Twelve separate iron teeth, each stacked 52 mm long, surround the rotor of a ten-pole servo motor, and this is one sheet of such a tooth. From the shaft's axis, the bore's radius is 52 mm; the yoke offers each tooth a flat at 71.5 mm with a dovetail seat, 10.5 mm wide at the neck, 4 mm deep, with flanks at 25 degrees and 0.03 mm of play to each side, which epoxy fills, and an insulator on each end brings two 1.96 mm pegs at 73.5 mm, 2.2 mm to either side of the middle. A tooth carries 1.15 mWb at up to 250 Hz, a coil of 1.6 mm wire wound before the tooth goes into the yoke, and 72 N of sideways pull at peak torque; with 20,000 motors a year, the sheet thickness also decides how many million pieces are needed.

The sheet is stamped from 0.5 mm M400-50A, coated with bonding varnish. A stack takes 104 sheets, so a year takes about 25 million. Thinner sheet would lose less at 250 Hz, but 0.35 mm would need over 40 % more blanks.

The tooth is 15 mm wide: 1.15 mWb / (15 x 52 mm²) = 1.5 T, about as much as this steel carries without a steep rise in magnetising current. Blanks lie along the rolling direction, which is also the way of the flux.

The shoe spans 27 of the 30 degrees. That leaves slot mouths of 2.7 mm, which is enough because the coil is wound outside the yoke.

At the root, shoulders of 2.25 mm on each side rest on the yoke's flat and keep the tooth from tipping. The dovetail behind them holds the tooth outward, and its flanks take the sideways pull. Two 2 mm holes take the insulator's pegs.

The model, in FreeCAD:

```python
"""Stator lamination. One tooth along x, from its shoe to its root."""

import math
import FreeCAD as App
import Part
from FreeCAD import Vector

SHEET = 0.5
BORE_D = 104
TOOTH_W = 15
SHOE_BACK = 55
SHOE_ANGLE = 13.5
YOKE_AT = 71.5
DOVETAIL = (10.5, 4, 25)  # neck, depth, flank angle
PEGS = (73.5, 2.2, 2, 3)  # locate an insulator on the tooth's root: radius, to each side, hole, length


def polar(radius, angle):
    return radius * math.cos(math.radians(angle)), radius * math.sin(math.radians(angle))


def outline(corners):
    """A face through corners (x, y) or (x, y, radius)."""
    points = [Vector(c[0], c[1], 0) for c in corners]
    bends = []
    for i, corner in enumerate(corners):
        p = points[i]
        if len(corner) == 2:
            bends.append((p,))
            continue
        radius = corner[2]
        back = (points[i - 1] - p).normalize()
        ahead = (points[(i + 1) % len(points)] - p).normalize()
        half = back.getAngle(ahead) / 2
        reach = radius / math.tan(half)
        middle = p + (back + ahead).normalize() * (radius / math.sin(half) - radius)
        bends.append((p + back * reach, middle, p + ahead * reach))
    edges = []
    for i, bend in enumerate(bends):
        edges.append(Part.LineSegment(bends[i - 1][-1], bend[0]).toShape())
        if len(bend) == 3:
            edges.append(Part.Arc(*bend).toShape())
    return Part.Face(Part.Wire(edges))


PEG_SPOTS = [(PEGS[0], side * PEGS[1]) for side in (1, -1)]


def dovetail(play=0):
    """The corners along one flank of a tooth's root, or of its seat in the yoke."""
    neck, depth, angle = DOVETAIL
    flare, half = math.tan(math.radians(angle)), neck / 2 + play / math.cos(math.radians(angle))
    return [(YOKE_AT, half, 0.3), (YOKE_AT + depth + play, half + (depth + play) * flare, 0.5)]


def both_flanks(side):
    return [(c[0], -c[1], *c[2:]) for c in side] + side[::-1]


side = [(*polar(BORE_D / 2 - 2, SHOE_ANGLE),), (*polar(BORE_D / 2 + 2, SHOE_ANGLE), 0.5), (SHOE_BACK, TOOTH_W / 2 + 3),
        (SHOE_BACK, TOOTH_W / 2, 0.3), (YOKE_AT, TOOTH_W / 2, 0.3), *dovetail()]
lamination = outline(both_flanks(side)).extrude(Vector(0, 0, SHEET))
lamination = lamination.cut(Part.makeCylinder(BORE_D / 2, 3 * SHEET, Vector(0, 0, -SHEET)))
for x, y in PEG_SPOTS:
    lamination = lamination.cut(Part.makeCylinder(PEGS[2] / 2, 3 * SHEET, Vector(x, y, -SHEET)))

result = lamination
Part.show(result)
```
